The spill tray of a chemical pump console needs a floor that leads leaked acid, ammonia solution or hydrogen peroxide, at up to 60 °C, to a sensor that must notice less than 0.2 L while the drain is plugged; 20 are needed a year. It lies on a flat polypropylene deck between polypropylene walls 788 mm apart across and 230 mm front to back, with 26 mm radii in all four corners; the side and front walls are set against the floor once it is laid. Measured from the left wall, the front wall and the deck's top, a scale pedestal of 130 x 60 mm with 6 mm corners stands on the deck, centred at 421 and 121 and 12 high, and the back wall has a 30 mm drain hole at 588, 18 high, and a sensor at 648, 9 high, whose tip reaches 9 mm in.

A small leak has to gather in one place, so the floor falls to a narrow gutter along the back wall. The gutter is 30 mm wide and its bottom is 3 mm above the deck, level with the lower edge of the drain hole (18 - 15). Liquid reaches the sensor's axis when it stands 6 mm deep there: 788 x 30 x 6 mm is 0.14 L.

In front of the gutter the surface drops from 12 to 9 mm over 200 mm, a fall of 1.5%. The 3 mm left under the gutter is enough because the deck supports it everywhere.

A through window of 130.4 x 60.4 mm lets the pedestal stand on the deck itself, so the scale doesn't rest on the sloping floor. Polypropylene withstands dilute acid and ammonia solution at 60 °C. Concentrated sulphuric acid and strong peroxide attack it at that heat, so a spill of these must be drained and rinsed off at once. It can be hot-gas welded to the walls and round the pedestal, which closes the tray. The slope, gutter, window and 26 mm corners are all routed from 12 mm sheet, without a mould.

CAD program (build123d, mm):

```python
"""Tray floor. Its origin is the middle of its underside, 394 mm from the left wall and 115 mm from the front wall; y points to the back."""

from build123d import *

WALL = 12
CORNER = 38  # outside radius of the console's corners
GUTTER = 30  # width of the gutter along the back wall, which holds the drain and the leak sensor
TRAY_FALL = (12, 9, 3)
LET_IN_R = 6
LET_IN_PLAY = 0.2
CON_W, CON_D = 812, 254
CON_IN = CON_D - WALL  # inner face of the back
TRAY_PLAN = (WALL, CON_W - WALL, WALL, CON_IN)
ENGINE_PITCH = 196
ENGINE_X = [413 + ENGINE_PITCH * k for k in (-1, 0, 1)]
BLOCK_W = 120
ELBOW = 18
ELBOW_X = BLOCK_W / 2 + ELBOW
METER_X = ENGINE_X[1] + ENGINE_PITCH / 2 - ELBOW_X
TANK_Y = 133
CELL_L = 130
CELL_W = 30
PEDESTAL = (-CELL_L / 2, CELL_L / 2, -CELL_W, CELL_W)


def mid(panel):
    return (panel[0] + panel[1]) / 2, (panel[2] + panel[3]) / 2


def span(panel):
    return panel[1] - panel[0], panel[3] - panel[2]


def grown(panel, by):
    return panel[0] - by, panel[1] + by, panel[2] - by, panel[3] + by


def window(face, opening, radius, depth=WALL):
    with BuildSketch(face * Pos(*mid(opening))) as outline:
        RectangleRounded(*span(opening), radius)
    extrude(outline.sketch, amount=-depth, mode=Mode.SUBTRACT)


def falling_floor(plan, fall, rounded):
    """It stands on z = 0 and falls to its gutter. rounded: 0 for the front corners, -1 for the rear ones"""
    with BuildPart() as part:
        (across, deep), (front_t, back_t, gutter_t) = span(plan), fall
        with BuildSketch(Plane.YZ):
            Polygon((-deep / 2, 0), (deep / 2, 0), (deep / 2, gutter_t), (deep / 2 - GUTTER, gutter_t), (deep / 2 - GUTTER, back_t), (-deep / 2, front_t), align=None)
        extrude(amount=across / 2, both=True)
        uprights = part.edges().filter_by(Axis.Z).group_by(Axis.Y)
        fillet([edge for row in rounded for edge in uprights[row]], CORNER - WALL)
    return part.part


with BuildPart() as part:
    add(falling_floor(TRAY_PLAN, TRAY_FALL, (0, -1)))
    window(Pos(METER_X - CON_W / 2, TANK_Y - CON_D / 2, TRAY_FALL[0]), grown(PEDESTAL, LET_IN_PLAY), LET_IN_R + LET_IN_PLAY, TRAY_FALL[0])

result = part.part
```
